- Holds a small fan upright over a circuit board, to stir the air inside a sealed electronics case.
- Datum: board face, midway between two M4 screw posts at y = ±22 on the line x = 0. The bracket is clamped there under pan heads 8 mm across.
- Fan: 50 x 50 x 15 mm, 30 g, 47 mm air opening. Its corner holes, 4.3 mm on a 40 mm square, take 5 mm tapping screws from the bracket's side.
- The fan's axis runs along x, 31 mm above the board. Its mounting face is at x = 11.
- It turns at 4,000 rpm and must not rattle.
- Dry air, -20 to 70 °C.
- Quantity: 100,000 a year.

An L of sheet does this with one bend. I use galvanised steel 1 mm thick: the load is only 30 g, the air is dry, and the zinc needs no further finish. It is cut from strip and bent on a multi-slide.

The bracket is 56 mm wide. The foot's holes at y = ±22 then have 8 mm screw heads fully on metal, with 2 mm to spare at each side. The foot runs from x = -6 to the upright, whose outer face is at x = 11, so the heads also clear the bend.

The upright rises to 59 mm, 28 mm above the fan's axis. Its 47 mm opening matches the fan's, so it doesn't throttle the air, and 4.5 mm of sheet remains at the top and sides. Four 5.5 mm holes let the screws pass freely and pull the fan's frame tight against the sheet. The free corners are rounded to 3 mm for the hands and wires nearby.

The part in CadQuery (millimetres):

```python
"""Fan bracket."""

import cadquery as cq

CLEAR = {2.2: 2.6, 2.9: 3.3, 3: 3.4, 4: 4.5, 5: 5.5}
FAN_POSTS = [(184, 0), (184, 44)]
FAN_BORE = 47
FAN_HOLES = 40
FAN_AT, FAN_AXIS_H, BRACKET_T, BRACKET_W, BRACKET_TOE, BRACKET_X, BRACKET_R = (184, 22), 31, 1, 56, 6, 11, 3


def bent_strip(toe, x, top, thickness, radius):
    """The edge view of a strip bent from the toe up to the top; radius is the inner one."""
    bend = radius + thickness
    return (
        cq.Workplane("XZ")
        .moveTo(-toe, 0)
        .lineTo(x - bend, 0)
        .radiusArc((x, bend), -bend)
        .lineTo(x, top)
        .lineTo(x - thickness, top)
        .lineTo(x - thickness, bend)
        .radiusArc((x - bend, thickness), radius)
        .lineTo(-toe, thickness)
        .close()
    )


BRACKET_HOLES = [(0, FAN_AT[1] - z) for _, z in FAN_POSTS]

bracket = (
    bent_strip(BRACKET_TOE, BRACKET_X, FAN_AXIS_H + BRACKET_W / 2, BRACKET_T, BRACKET_T)
    .extrude(BRACKET_W / 2, both=True)
    .edges("(|X and >Z) or (|Z and <X)")
    .fillet(BRACKET_R)
)

fan_openings = (
    cq.Workplane("YZ", origin=(0, 0, FAN_AXIS_H))
    .circle(FAN_BORE / 2)
    .rarray(FAN_HOLES, FAN_HOLES, 2, 2)
    .circle(CLEAR[5] / 2)
    .extrude(BRACKET_X)
)
toe_holes = cq.Workplane("XY").pushPoints(BRACKET_HOLES).circle(CLEAR[4] / 2).extrude(BRACKET_T)

result = bracket.cut(fan_openings).cut(toe_holes)
```
